A humanoid robot stands on one foot at every step, with 674 N on it, and its ankle drives can press toe or heel down with 150 N m. The ankle axis lies 68 mm above the floor; the yoke that carries it has a flat base 30 mm above the floor, from 25 mm behind the axis to 51 mm ahead, 20 mm wide and 42 mm at its front end, with M5 threads on the centre line at −16, 16 and 42 mm. A 6 mm rubber sole is bonded underneath, the footprint should reach at least 150 mm ahead and 70 mm behind within 300 mm in all, and the other foot's centre is 176 mm away, so keep within 70 mm to each side; 400 a year for dry indoor floors.

The outline reaches 180 mm ahead and 84 mm behind, and is 86 mm wide at heel and forefoot. It leaves 90 mm between the feet.

At 400 a year I mill it from solid 7075. It is 24 mm thick under the yoke and falls to 12 mm toward the toe, where the bending moment fades. Three flutes in the forefoot leave a 4 mm floor with ribs. The ankle's peak puts 150 N m / 0.18 m = 833 N on the toe. At the weakest section through the flutes, 70 mm back, that is 58 N m on a section modulus of about 1,100 mm³, or 53 MPa.

Pockets under heel and waist save weight and open downward, where the sole covers them. The three M5 screws come from below with heads 11 mm deep, so nothing stands proud of the bonding face.

The model, in OpenSCAD:

```openscad
// Foot.

$fn = 96;
eps = 0.01;

CLEAR = 5.5;  // M5
SINK = 9.4;  // diameter of the counterbores
SINK_DEPTH = 11;
SOLE_T = 6;
FOOT_TOP = 30;
FOOT_PLAN = [[0, -41, 43], [186, 38, -150], [13, 128, 30], [6, 152, 28], [-6, 152, 28], [-13, 128, 30], [-186, 38, -150]];
YOKE_SCREWS = [-16, 16, 42];
FOOT_STEP = [136, 30, 108];  // a step is scooped along each side of the waist: x, y, radius
FOOT_SKIN = 4;  // the ledge under it and the wall behind it

side = [[-100, 0, 0], [200, 0, 0], [200, 19, 0], [130, 218, -200], [48, FOOT_TOP - 40, 40], [-28, FOOT_TOP - 40, 40], [-100, 19, 0]];
pocket = [[14, 52, 7], [14, -22, 7], [28, -22, 7], [FOOT_STEP.x, FOOT_STEP.y, -FOOT_STEP.z - FOOT_SKIN], [18.5, 52, 7]];

// The outline of a belt laid anticlockwise round circles [x, y, r]: a negative r is a hollow, 0 a corner.
function belt(circles) =
    let (
        n = len(circles),
        turns = [for (i = [0 : n - 1])
            let (a = circles[i], b = circles[(i + 1) % n], d = [b.x - a.x, b.y - a.y])
            atan2(d.y, d.x) - acos((a.z - b.z) / norm(d))]
    )
    [for (i = [0 : n - 1])
        let (
            c = circles[i],
            r = c.z,
            start = turns[(i + n - 1) % n],
            way = r < 0 ? -1 : 1,
            sweep = way * ((way * (turns[i] - start) % 360 + 360) % 360),
            facet = abs(r) > 100 ? 1 : 360 / $fn,
            steps = r == 0 ? 0 : max(1, ceil(abs(sweep) / facet))
        )
        for (k = [0 : steps])
            let (angle = start + sweep * k / max(1, steps))
            [c.x + r * cos(angle), c.y + r * sin(angle)]];

// Extrudes a sketch between two heights.
module pad(low, high) {
    translate([0, 0, low])
        linear_extrude(high - low)
            children();
}

module disc(x, y, r) {
    translate([x, y])
        circle(r);
}

module body() {
    intersection() {
        pad(SOLE_T, FOOT_TOP + 1)
            polygon(belt(FOOT_PLAN));
        rotate([90, 0, 90])
            pad(-60, 60)
                polygon(belt(side));
    }
}

module waist_cuts() {
    translate([FOOT_STEP.x, FOOT_STEP.y, SOLE_T + FOOT_SKIN])
        cylinder(r = FOOT_STEP.z, h = FOOT_TOP - SOLE_T - FOOT_SKIN + eps, $fn = 360);
    pad(SOLE_T - eps, FOOT_TOP - FOOT_SKIN - 1)
        polygon(belt(pocket));
}

module heel_pocket() {
    pad(SOLE_T - eps, SOLE_T + 13)
        hull() {
            disc(0, -58, 20);
            disc(28, -41, 8);
            disc(-28, -41, 8);
        }
}

// flutes between the forefoot's ribs
module flutes() {
    for (x = [-23, 0, 23])
        pad(SOLE_T + FOOT_SKIN, FOOT_TOP + eps)
            hull() {
                disc(x, 80, 8.5);
                disc(x, 149, 8.5);
            }
}

module yoke_screws() {
    for (y = YOKE_SCREWS)
        translate([0, y, SOLE_T - eps]) {
            cylinder(d = SINK, h = SINK_DEPTH + eps);
            cylinder(d = CLEAR, h = FOOT_TOP);
        }
}

difference() {
    body();
    waist_cuts();
    mirror([1, 0, 0])
        waist_cuts();
    heel_pocket();
    flutes();
    yoke_screws();
}
```
